- A vacuum indicator is clamped in a housing on a mast; this part is what it screws into from behind.
- Datum: the axis of the indicator, at the housing's rear face.
- Housing: rear face 36 wide and 38 high, with a 16.5 bore on the datum.
- Indicator: M16 x 2 thread that reaches 8 past the rear face. A 4 mm tube leaves its end.
- Mast: a flat side, parallel to the axis and 18 from it, runs past the housing and this part.
- The indicator is turned from the front, where the operator stands, and nobody can hold a spanner behind. The part must not turn with it.
- Hoses pass 10 behind the rear face.
- Splash water; 20 a year.

What is wanted is a nut that holds itself. A rectangular plate does that: its long edge lies flat against the mast, 18 from the axis, while its corners reach about 26, so it can't rotate.

The outline, 36 x 38 with corners of radius 1, repeats the housing's end, so the two read as one block and nothing sticks out to catch a hose.

At 8 mm it is as high as a thin M16 nut and gives four turns of thread. It takes all of the shank that shows, and ends 2 short of the hoses.

The plate is cut by laser from 6061, then drilled and tapped in a jig, tumbled and anodised.

The model, in build123d:

```python
"""Indicator back. The indicator's panel nut, as high as an ISO 4035 M16.

z = 0 is the plate's rear face, 8 behind the datum; the face at z = 8 lies on the housing.
"""

import math
from collections import namedtuple
from build123d import *

INDICATOR_WIDTH = 36
INDICATOR_HEIGHT = 38
INDICATOR_BACK_T = 8
INDICATOR_CORNER = 1
Z = Vector(0, 0, 1)
STANDING = (Align.CENTER, Align.CENTER, Align.MIN)
Thread = namedtuple("Thread", "d pitch core clear")
M16 = Thread(16, 2, 14, 16.5)
Drilling = namedtuple("Drilling", "at along d depth blind thread thread_depth reamed", defaults=(False, None, 0, False))


def tapped(at, along, thread, depth, through=False):
    """A thread of that depth; a blind one is drilled three pitches deeper."""
    return Drilling(at, along, thread.core, depth if through else depth + 3 * thread.pitch, not through, thread, depth)


def point_of(d):
    """The height of a 118 degree drill point."""
    return d / 2 / math.tan(math.radians(59))


def drill(holes):
    """Cuts the holes in the part that is being built."""
    for hole in holes:
        with Locations(Plane(hole.at, z_dir=hole.along)):
            Cylinder(hole.d / 2, hole.depth, align=STANDING, mode=Mode.SUBTRACT)
            if hole.thread:
                Cylinder(hole.thread.d / 2, hole.thread_depth, align=STANDING, mode=Mode.SUBTRACT)
            if hole.blind:
                with Locations((0, 0, hole.depth)):
                    Cone(hole.d / 2, 0, point_of(hole.d), align=STANDING, mode=Mode.SUBTRACT)


INDICATOR_BACK_HOLES = [tapped((0, 0, INDICATOR_BACK_T), -Z, M16, INDICATOR_BACK_T, True)]

with BuildPart() as part:
    with BuildSketch():
        RectangleRounded(INDICATOR_WIDTH, INDICATOR_HEIGHT, INDICATOR_CORNER)
    extrude(amount=INDICATOR_BACK_T)
    drill(INDICATOR_BACK_HOLES)

result = part.part
```
